Dust must not enter an indoor battery module through the openings beside its display, and the keys there must still move freely by 0.25 mm. Seen from the front, with the top key as datum, the 2 mm panel has four 6 mm holes at heights 0, −11.5, −23 and −34.5, each with a 3.5 mm key stem in its middle, and a slot 10 mm wide and 2.5 mm high centred 12.5 mm to the right at −56.25. Behind the panel, the key switches begin 2.5 mm back, the display's edge is 13.5 mm to the left, a 4.2 mm standoff stands 12.5 mm to the right at −46, and a button's nut below the slot reaches up to −59.9; 3,000 sets of openings a year have to be closed.

All five openings lie close together, so one L-shaped piece of self-adhesive foam behind the panel closes them in a single step. It is 1 mm thick, which leaves 1.5 mm in front of the key switches. A steel-rule die cuts it, as the outline is flat.

The upright strip is 12 mm wide and leaves 3 mm of foam to stick on either side of each 6 mm hole. The stems pass through 3 mm holes, 0.5 mm smaller than the stems, and the foam is a soft one. Holes of 3.6 mm would on paper leave 0.05 mm of room all round, but foam that is cut by a steel-rule die and stuck on by hand is easily 0.2 mm out. A stem would then rub on one side and leave a gap of 0.25 mm on the other, where dust gets in. With 3 mm holes the foam touches the stem all round even when 0.2 mm out, and gives with the stroke: to shear the loose ring, 1.25 mm wide, by 0.25 mm takes about 0.05 N/mm² × 15 mm² × 0.25 / 1.25 = 0.15 N, where a key switch needs 1 N or more.

The foot of the L is 8.5 mm high and overlaps the slot by 4 mm above, 2 mm below and 5 mm at its right end. Below, the button's nut allows no more: the foam ends at −59.5, just 0.4 mm above it. The standoff stays 2.9 mm clear. Corners are rounded to 1 mm.

CAD program (FreeCAD, mm):

```python
"""Dust seal. Behind the panel it closes the slot, and the holes round the key stems. Drawn as seen from the front, with the panel's rear face at z = 0 and the top key at x = 40.5, y = 138."""

import FreeCAD as App
import Part
from FreeCAD import Vector

KEYS = [(40.5, 138 - k * 11.5) for k in range(4)]
KEY_HOLE = 6
KEY_STEM = 3.5
NOTCH, NOTCH_AT = (10, 2.5), (53, 81.75)
DUST_SEAL = 1

(x, top), foot = KEYS[0], NOTCH_AT[1] - NOTCH[1] / 2 - 2
corner = Vector(x - KEY_HOLE, foot, -DUST_SEAL)
seal = Part.makeBox(2 * KEY_HOLE, top + KEY_HOLE - foot, DUST_SEAL, corner)
seal = seal.fuse(Part.makeBox(NOTCH_AT[0] + NOTCH[0] - x + KEY_HOLE, NOTCH[1] + 6, DUST_SEAL, corner))
seal = seal.removeSplitter()
seal = seal.makeFillet(1, [e for e in seal.Edges if e.BoundBox.ZLength > DUST_SEAL / 2])
# The holes are smaller than the stems, so that the soft foam touches them all round
seal = seal.cut([Part.makeCylinder((KEY_STEM - 0.5) / 2, DUST_SEAL, Vector(kx, ky, -DUST_SEAL)) for kx, ky in KEYS])

result = seal
Part.show(result)
```
